Two lift-out shelves hang on the rear wall of a PCR cabinet, just where its upper and lower panels meet edge to edge. One bracket must join the panels and hold both shelves.

Datum: mid-width, on the wall's face at the joint, z up. M4 nuts are at x ±24 and ±335, z ±9, straying by up to 0.5 mm. The shelves are centred at x ±168, are 330 mm long and 1.2 mm thick, and rest at z 17. From each, a tongue 208 mm wide and 1.2 mm thick drops 30 mm between bracket and wall. A shelf must not slide sideways more than 1.5 mm either way. The worst load is 20 N on a shelf's front edge, 107 mm from the wall. Notches in the side frames limit the bracket to x ±348.5 and to z -17.5 to 21.5. Our brake cannot fold an upright step lower than 10 mm.

It is wiped with 70% ethanol and stands in UV. We need 600 a year.

The tongues need a pocket behind the bracket, and the joint needs flat metal at the screws. So the strip lies on the wall at its eight holes and stands 2 mm off it for 212 mm behind each shelf. A 1.2 mm tongue drops in with 0.8 mm to spare. The brake cannot fold so low an upright step, so each step is two shallow bends over an 18 mm run.

A load on the front edge levers the bracket outward with 20 x 107 / 30 = 71 N. Spread over the tongue, between screws 311 mm apart, this gives 71 / 4 x (311 - 104) = 3,700 N mm. A strip 34 x 3 mm has a modulus of 51 mm³ and sees 72 MPa. At 1.2 mm thick it would see about 450 MPa and yield.

Three tabs, 4 mm high, leave 333 mm for each shelf. The shelf meets them before its tongue reaches a step. The material is 304, for the ethanol, laser cut and folded.

CAD program (FreeCAD, mm):

```python
"""Shelf bracket. Splices the two backs; each raised length takes a shelf's tongue, and the shelf lies between two stops."""

import math

import FreeCAD as App
import Part
from FreeCAD import Vector

LOOSE_M4 = 5.5  # between bent pieces, whose holes stray by up to 0.5
SPLICE_Z = 217
POST_X = 335
BRACKET_HALF, BRACKET_H, BRACKET_T, JOGGLE = 348, 34, 3, 2
STOP_H, SHELF_PLAY = 4, 1.5  # tabs on the bracket that keep the shelves from sliding sideways
JOGGLE_RUN = 18  # two bends in place of a pressed step
SHELF_X = 168
SHELF_L = 330
TONGUE_L = 208
BRACKET_SCREWS = [(x, SPLICE_Z + z) for x in (-POST_X, -24, 24, POST_X) for z in (-9, 9)]


def rounded(points, radii):
    """Face with the points as corners, each rounded to its radius; 0 leaves it sharp."""
    arcs = []
    for k, (p, r) in enumerate(zip(points, radii)):
        if r == 0:
            arcs.append((p, p, p))
            continue
        u = (points[k - 1] - p).normalize()
        v = (points[(k + 1) % len(points)] - p).normalize()
        half = u.getAngle(v) / 2
        run = r / math.tan(half)
        middle = p + (u + v).normalize() * (r / math.sin(half) - r)
        arcs.append((p + u * run, middle, p + v * run))
    edges = []
    for k, (start, middle, end) in enumerate(arcs):
        edges.append(Part.LineSegment(arcs[k - 1][2], start).toShape())
        if radii[k] > 0:
            edges.append(Part.Arc(start, middle, end).toShape())
    return Part.Face(Part.Wire(edges))


def bent(points, t):
    """Section of bent sheet: one face follows the points, and the metal lies to their right."""
    near = [Vector(x, y, 0) for x, y in points]
    sides = [(b - a).cross(Vector(0, 0, 1)).normalize() for a, b in zip(near, near[1:])]
    far = [p + (a + b) * (t / (1 + a.dot(b))) for p, a, b in zip(near, sides[:1] + sides, sides + sides[-1:])]
    near_radii, far_radii = [0], [0]
    for a, b in zip(sides, sides[1:]):
        near_outside = a.cross(b).z < 0
        near_radii.append(2 * t if near_outside else t)
        far_radii.append(t if near_outside else 2 * t)
    near_radii.append(0)
    far_radii.append(0)
    return rounded(far + near[::-1], far_radii + near_radii[::-1])


def both(points):
    """The points, then their mirror images in reverse."""
    return points + [(-x, y) for x, y in reversed(points)]


near, far = SHELF_X - TONGUE_L / 2 - 2, SHELF_X + TONGUE_L / 2 + 2
section = bent(both([(-BRACKET_HALF, 0), (-far - JOGGLE_RUN, 0), (-far, -JOGGLE), (-near, -JOGGLE), (JOGGLE_RUN - near, 0)]), BRACKET_T)
section.translate(Vector(0, 0, -BRACKET_H / 2))
bracket = section.extrude(Vector(0, 0, BRACKET_H + STOP_H))

shelf_l = SHELF_L + 2 * SHELF_PLAY
cuts = [
    Part.makeBox(shelf_l, 4 * BRACKET_T, STOP_H, Vector(x - shelf_l / 2, -2 * BRACKET_T, BRACKET_H / 2))
    for x in (-SHELF_X, SHELF_X)
]
cuts += [
    Part.makeCylinder(LOOSE_M4 / 2, 4 * BRACKET_T, Vector(x, -2 * BRACKET_T, z - SPLICE_Z), Vector(0, 1, 0))
    for x, z in BRACKET_SCREWS
]

result = bracket.cut(cuts)
Part.show(result)
```
